The spine of a 1.6 m wheeled robot stands on a deck in the base and carries shoulders, head and cover supports. Heights are from its foot; x is across the robot.

- Deck below and shoulder beam above, 1,005 mm apart, each 4 mm thick with M8 clearance holes at x = ±20.
- Foot brackets, front and back: x = ±20, height 22.
- Cover supports, left and right, on the centre line: heights 188 and 715. Both must be adjustable by a few millimetres at assembly.
- Equipment plate on the front: x = ±20, height 945.
- Worst load: 108 N, any way, at height 1,071.
- It passes a waist opening 144 wide and 72 deep, with leads up to 6 mm thick in front and behind.
- Yearly need: 60.

Supports that must shift at assembly call for slots, so I take a stock 40 x 80 slotted aluminium profile and saw it to 1,005 mm. Sliding nuts take every bracket at any height, and no side holes are needed.

The 80 mm side lies across the robot. That puts two slots, 40 mm apart, on front and back, where the brackets and the equipment plate want x = ±20, and one in the middle of each flank. The 40 mm depth leaves 16 mm in front and behind for the leads.

The weak direction is fore and aft. There the push gives 108 N x 1,071 mm = 116 N m on a section modulus of about 11,500 mm³, or 10 MPa. The column's own bending moves the shoulders by about 3 mm, which is acceptable under a shove.

The profile's two round cores lie at x = ±20. Tapped M8, 20 mm deep at both ends, they take the deck and beam screws directly.

CAD program (FreeCAD, mm):

```python
"""Column."""

import FreeCAD as App
import Part
from FreeCAD import Vector

Z = Vector(0, 0, 1)
BOTH = 1, -1  # the robot faces -y; its left arm is at +x
PLATE_Z = 55
PLATE_T = 10
PLATE_TOP = PLATE_Z + PLATE_T
POST_L = 110
DECK_Z = PLATE_TOP + POST_L
DECK_T = 4
DECK_TOP = DECK_Z + DECK_T
COLUMN_W = 80
COLUMN_D = 40
COLUMN_SLOT_X = 20
COLUMN_CORE = 6.8
COLUMN_THREAD = 20
COLUMN_SLOT = [(4.1, 21), (4.1, 16.5), (10, 16.5), (10, 13), (4.8, 7.8)]  # half of a slot, from the middle of its cell
COLUMN_VOID = [(7.5, 17), (7.5, 11), (12.5, 5)]
BEAM_Z = 1184


def rod(start, way, d, length):
    return Part.makeCylinder(d / 2, length, Vector(*start), way)


def level(spots, z, centre=(0, 0)):
    """Spots (x, y) at a height."""
    return [(centre[0] + x, centre[1] + y, z) for x, y in spots]


def prism(corners, length):
    """A solid from corners (x, y), up from z = 0."""
    points = [Vector(x, y, 0) for x, y in corners]
    return Part.Face(Part.makePolygon(points + points[:1])).extrude(Z * length)


COLUMN_CORES = [(s * COLUMN_SLOT_X, 0) for s in BOTH]
COLUMN_L = BEAM_Z - DECK_TOP


def make_column():
    column = Part.makeBox(COLUMN_W, COLUMN_D, COLUMN_L, Vector(-COLUMN_W / 2, -COLUMN_D / 2, 0))
    column = column.makeFillet(3, [e for e in column.Edges if e.BoundBox.ZLength > COLUMN_L / 2])

    slot = prism(COLUMN_SLOT + [(-x, y) for x, y in COLUMN_SLOT[::-1]], COLUMN_L)
    quarter = COLUMN_VOID + [(x, -y) for x, y in COLUMN_VOID[::-1]]
    cuts = [prism(quarter + [(-x, -y) for x, y in quarter], COLUMN_L)]
    for s in BOTH:
        for turn in (0, 180, -90 * s):
            place = App.Placement(Vector(s * COLUMN_SLOT_X, 0, 0), App.Rotation(Z, turn))
            cuts.append(slot.transformed(place.toMatrix()))
    cuts += [rod(spot, Z, COLUMN_CORE, COLUMN_L) for spot in level(COLUMN_CORES, 0)]
    column = column.cut(cuts)

    threads = [rod(spot, Z, 8, COLUMN_THREAD) for spot in level(COLUMN_CORES, 0)]
    threads += [rod(spot, -Z, 8, COLUMN_THREAD) for spot in level(COLUMN_CORES, COLUMN_L)]
    return column.cut(threads).removeSplitter()


result = make_column()
Part.show(result)
```
